A cable channel on a test rig needs its cover, 510 mm long. Technicians open it whenever a motor is swapped, without tools, and it has to survive that.

Heights are from the plate that the channel is stuck to. The channel's floor is 12 mm wide and 0.8 mm thick. Its two walls are 9.4 mm apart over their outsides and end at 4.5 mm. Each has a ridge along its outside, 0.4 mm proud and highest at 2.7 to 2.9 mm, sloping back to the wall at 2.0 mm below and 3.8 mm above. The same section covers fuller channels, where leads stack up to 6.7 mm high. Sleeves and cables get dragged across the top. One a year, indoors.

The cover has to spring over two ridges again and again, which calls for a thin, tough plastic section. PVC trunking lid is sold as stock profile, so this is a sawn 510 mm length.

It is a 12 mm wide hood with 0.8 mm walls. Its edges stand on the channel's floor, flush with its sides, and its top is at 8 mm. That puts the ceiling at 7.2 mm, above the tallest stack of leads. The outer corners are rounded to 3.5 mm so that nothing dragged across catches.

Inside each wall a barb reaches in until the tips are 9.3 mm apart, at 1.7 to 1.9 mm height. They reach about 0.4 mm in under the ridges, enough to hold the lid down. The barbs' upper faces slope 30 degrees from upright like the ridges' undersides. A lid lifted at one end therefore rides out and peels off along its length.

The model, in build123d:

```python
"""Front lid. It runs along z from 0; y is the height above the plate."""

from build123d import *

TRUNKS = (("Front", -317, 510), ("Second", -250, 285), ("Middle", -10, 265), ("Short", 66, 105), ("Rear", 306, 160))
LID_HALF = ((6, 8, 3.5), (6, 0.8), (5.2, 0.8), (4.66, 1.7), (4.66, 1.9), (5.2, 2.85), (5.2, 7.2, 2.7))


def whole_section(half):
    return [*half, *((-p[0], *p[1:]) for p in reversed(half))]


TRUNK_L = {name: length for name, _, length in TRUNKS}
half = LID_HALF
length = TRUNK_L["Front"]

outline = whole_section(half)
with BuildPart() as strip:
    with BuildSketch() as section:
        Polygon(*(p[:2] for p in outline), align=None)
        for x, y, radius in (p for p in outline if len(p) == 3):
            fillet(section.vertices().sort_by_distance((x, y))[0], radius)
    extrude(amount=length, dir=(0, 0, 1))

result = strip.part
```
